Intermediate gear for the last axis of a robot. The same gear serves at two places, in the wrist and at the elbow.

- Runs on one ball bearing, 15 × 35 × 11 mm, on a fixed pin. The bearing starts 4 mm above the gear room's floor.
- Mates: module 2, 20° pressure angle. In the wrist 26 and 24 teeth, 51 and 49 mm away; at the elbow 24 and 24 teeth, both 49 mm away.
- In the wrist the mates' teeth cover heights from 2 to 15 mm above the floor; at the elbow, from 1 to 16 mm above the cover that carries the pin.
- In the wrist the room is 66 mm wide and 19 mm deep.
- Tooth force: up to 790 N at each mesh, both ways; up to 3,900 rpm.
- Grease lubricated; play must stay small.
- Two to each robot, so 240 a year.

Both centre distances fit 25 teeth: (25 + 24) × 2 / 2 = 49 mm and (25 + 26) × 2 / 2 = 51 mm. One gear can therefore serve both places.

An idler's teeth are loaded on both flanks in every turn. At 790 N on a 13 mm face the contact pressure is about 740 MPa, so the gear is 16MnCr5, hobbed and case-hardened. Bore and flanks are ground to hold the play down.

The gear is a plain ring from 2 to 15 mm above the floor, without a hub. The bearing sits inside it in a 35 mm bore, 11 mm deep. A 2 mm lip with a 30 mm hole stops the outer ring on one side. Only a press fit holds it the other way, and the ring turns with the gear under a load that stands still, so the bore is ground to N7.

Between that bore and the tooth roots 5 mm of rim remains, two and a half modules. The tips measure 54 mm and clear the room's walls by 6 mm.

The model, in CadQuery:

```python
"""Idler gear, round the z axis. The gear room's floor is at z = 81, and heights above it run along +z."""

import cadquery as cq
from math import acos, cos, pi, radians, sin, tan

LEAD_IN = 0.5

BACKLASH = 0.035
PRESSURE = radians(20)
ROOT_FILLET = [(1.15, 0.41), (1.25, 0.22)]  # depth and half width of the gap, in modules


def half_tooth(module, teeth, r, play=BACKLASH):
    """Half the angle that an involute tooth takes at radius r."""
    slope = acos(min(module * teeth / 2 * cos(PRESSURE) / r, 1))
    return (pi / 2 - play) / teeth + tan(PRESSURE) - PRESSURE - tan(slope) + slope


def tooth_gap(module, teeth, z0, z1):
    """The gap that follows the tooth on +x."""
    pitch = module * teeth / 2
    foot, tip, middle = max(pitch * cos(PRESSURE), pitch - module), pitch + 1.1 * module, pi / teeth

    def at(r, angle):
        return r * cos(angle), r * sin(angle)

    near, far = (
        [at(r, middle + side * (middle - half_tooth(module, teeth, r))) for r in (foot, (foot + tip) / 2, tip)]
        for side in (-1, 1)
    )
    near_root, far_root = (
        [at(pitch - down * module, middle + side * wide * module / (pitch - module)) for down, wide in ROOT_FILLET]
        for side in (-1, 1)
    )
    return (
        cq.Workplane("XY", origin=(0, 0, z0))
        .moveTo(*near[0])
        .threePointArc(near[1], near[2])
        .lineTo(*at(tip + module, middle))
        .lineTo(*far[2])
        .threePointArc(far[1], far[0])
        .threePointArc(far_root[0], far_root[1])
        .lineTo(*near_root[1])
        .threePointArc(near_root[0], near[0])
        .close()
        .extrude(z1 - z0)
    )


BEARING_D = 35  # 6202
TRAIN_MODULE, TRAIN_TEETH = 2, (26, 25, 24)  # the three gears in the wrist; this is the middle one
IDLER_AT = 85
TRAIN_FACE = (83, 96)
BORE = 30

teeth = TRAIN_TEETH[1]
bottom, top = TRAIN_FACE

seat = cq.Workplane("XY", origin=(0, 0, IDLER_AT)).circle(BEARING_D / 2).extrude(top - IDLER_AT)

# every turned edge is chamfered but the inside corner of the bearing's seat
blank = (
    cq.Workplane("XY", origin=(0, 0, bottom))
    .circle(TRAIN_MODULE * (teeth + 2) / 2)
    .circle(BORE / 2)
    .extrude(top - bottom)
    .cut(seat)
    .edges("%CIRCLE")
    .filter(lambda e: abs(e.Center().z - IDLER_AT) > 0.01 or e.radius() < BEARING_D / 2 - 0.01)
    .chamfer(LEAD_IN)
)

gap = tooth_gap(TRAIN_MODULE, teeth, bottom, top).val()
gaps = cq.Workplane("XY").polarArray(0, 0, 360, teeth).eachpoint(lambda place: gap.moved(place))

result = blank.cut(gaps)
```
